A plate-cutting gantry runs on two floor tracks. The tracks stand on feet, and this is one of them.

- Above it lies a saddle, 285 mm across the track and 80 mm along it, its underside 52 mm above the floor. It hangs on two M16 levelling studs, 120 mm either side of the foot's middle. The studs screw into the foot and end just above the floor. A lock nut, 24 mm across flats, holds each one on the foot's top. The saddle's stud holes are 20 mm, so it can shift 2 mm any way.
- Load: 12 kN down through the studs, and a share of 4 kN along the track. The rail that brings it lies 25 mm off the foot's middle, toward one stud, and 55 mm off on the rearmost feet.
- It is held to a concrete slab by stock 16 mm screw anchors with 30 mm flanged heads.
- An M8 earth screw with a 15 mm toothed washer must be reachable from above with the saddle in place.
- Indoors, with sparks and metal dust.
- 120 a year.

The foot spreads the studs' load on the concrete and gives them a thread. I cut it from 10 mm S235 plate by laser, then drill, tap and paint it. The threads and a 20 mm circle round the earth thread are masked, so that the washer bites on bare steel.

At 285 x 130 mm it presses on the slab with 12,000 / 37,050 = 0.3 MPa on average, but mostly near the studs. Where the rail lies 55 mm off the middle, the nearer stud takes 12 x (120 + 55) / 240 = 8.75 kN. Spread at only 45 degrees through the plate, over a 36 mm circle less the 16 mm hole, that is 8,750 / 817 = 11 MPa, about half the strength of C20/25 concrete. The M16 threads sit 120 mm each side of the middle, with 9 mm of stud engaged. At 8.75 kN on the nearer stud that is about 30 MPa of thread shear.

Two 17.5 mm anchor holes stand 70 mm from the middle. That leaves about 21 mm between an anchor's flange and a stud's nut, so there is room for a spanner on either.

The M8 earth thread lies 48 mm off the centre line. The saddle reaches 40 mm, or 42 mm when it is shifted. The washer begins at 40.5 mm, so up to 1.5 mm of it may lie below the saddle's edge, but a 6 mm key still comes straight down with 2.5 mm to spare. The corners are rounded 4 mm and the cut edges broken.

CAD program (CadQuery, mm):

```python
"""Mid foot."""

import cadquery as cq

CLEAR = {3: 3.4, 4: 4.5, 5: 5.5, 6: 6.6, 8: 9, 10: 11, 12: 13.5, 16: 17.5}
EDGE_BREAK = 0.3  # ground by hand along the plate's outer edges
FOOT_T = 10
MID_FOOT = (285, 130)
MID_ANCHORS = [(-70, 0), (70, 0)]
STUDS = [(-120, 0), (120, 0)]
FOOT_EARTH = (-120, 48)


def deburred(piece):
    """Breaks the cut edges of a piece that is too big to tumble."""
    return piece.faces("|Z").edges().chamfer(EDGE_BREAK)


def make_mid_foot():
    plate = (
        cq.Workplane("XY")
        .box(*MID_FOOT, FOOT_T, centered=(True, True, False))
        .edges("|Z")
        .fillet(4)
    )
    return (
        deburred(plate)
        .faces(">Z")
        .workplane(origin=(0, 0, FOOT_T))
        .pushPoints(MID_ANCHORS)
        .hole(CLEAR[16])
        .pushPoints([FOOT_EARTH])
        .hole(8)
        .pushPoints(STUDS)
        .hole(16)
    )


result = make_mid_foot()
```
